This piece is the face of a laboratory mixer's sloping control panel: it carries the scales for two dials and hides the fixings behind them.

Datum: a point on the panel, x to the right, y up the slope.

- Flat panel from x = -187 to 187 and y = -31 to 40 mm.
- Dials of 17 mm diameter at (9, 0) and (63, 0), on M7 bushes with nuts 10 mm across flats. Each turns 300° clockwise from "off", straight down, through settings 1 to 10.
- Rocker switch at (120, 0): body 12 x 27 mm, bezel 15 x 32 mm. It snaps over 2.0 mm in all, of which the panel takes 1.5.
- Cover four fixings of 4.2 mm diameter at x = -76 and 79, y = -18 and 22.
- Wiped with 70% ethanol.
- 1,000 a year.

The switch's snap arms leave exactly 0.5 mm beside the panel, so the overlay is 0.5 mm polyester film, glued on. Polyester stands wiping with ethanol.

It measures 278 x 63 mm with 4 mm corners. That covers all four fixings and leaves 11.5 mm beyond the switch's bezel. Shifted 2 mm up from the control line, it runs from y = -29.5 to 33.5 and stays on the flat.

The bush holes are 7.5 mm, hidden under the nuts. The switch's window is 13 x 29 mm, so the bezel overlaps the film by 1 mm at the sides and 1.5 at the ends.

Each dial has eleven marks, 30° apart, from 11 to 14 mm off its centre, which is 2.5 mm outside the dial's edge. They are 0.15 mm wide and 0.3 deep, leaving 0.2 mm of film.

A laser cuts the outline and openings without a tool.

CAD program (build123d, mm):

```python
"""Overlay."""

from build123d import *

DIALS, ROCKER_AT = [(9, 0), (63, 0)], (120, 0)
BUSH_HOLE = 7.5
ROCKER_HOLE = (12.2, 27.2)
OVERLAY, OVERLAY_T, OVERLAY_RISE, ROCKER_WINDOW = (278, 63), 0.5, 2, (13, 29)
TICKS = range(0, 301, 30)  # off, then 1 to 10, clockwise from straight down
TICK_FROM, TICK_TO, TICK_W, TICK_DEPTH = 11, 14, 0.15, 0.3


def control_holes():
    with BuildSketch() as holes:
        with Locations(DIALS):
            Circle(BUSH_HOLE / 2)
        with Locations(ROCKER_AT):
            Rectangle(*ROCKER_HOLE)
    return holes.sketch


def overlay_outline():
    with BuildSketch() as outline:
        with Locations((0, OVERLAY_RISE)):
            RectangleRounded(*OVERLAY, 4)
        add(control_holes(), mode=Mode.SUBTRACT)
        with Locations(ROCKER_AT):
            Rectangle(*ROCKER_WINDOW, mode=Mode.SUBTRACT)
    return outline.sketch


with BuildPart() as overlay:
    extrude(overlay_outline(), OVERLAY_T)
    with BuildSketch(Plane.XY.offset(OVERLAY_T)):
        with Locations(DIALS), Locations([Rot(Z=-90 - a) for a in TICKS]), Locations(((TICK_FROM + TICK_TO) / 2, 0)):
            Rectangle(TICK_TO - TICK_FROM, TICK_W)
    extrude(amount=-TICK_DEPTH, mode=Mode.SUBTRACT)

result = overlay.part
```
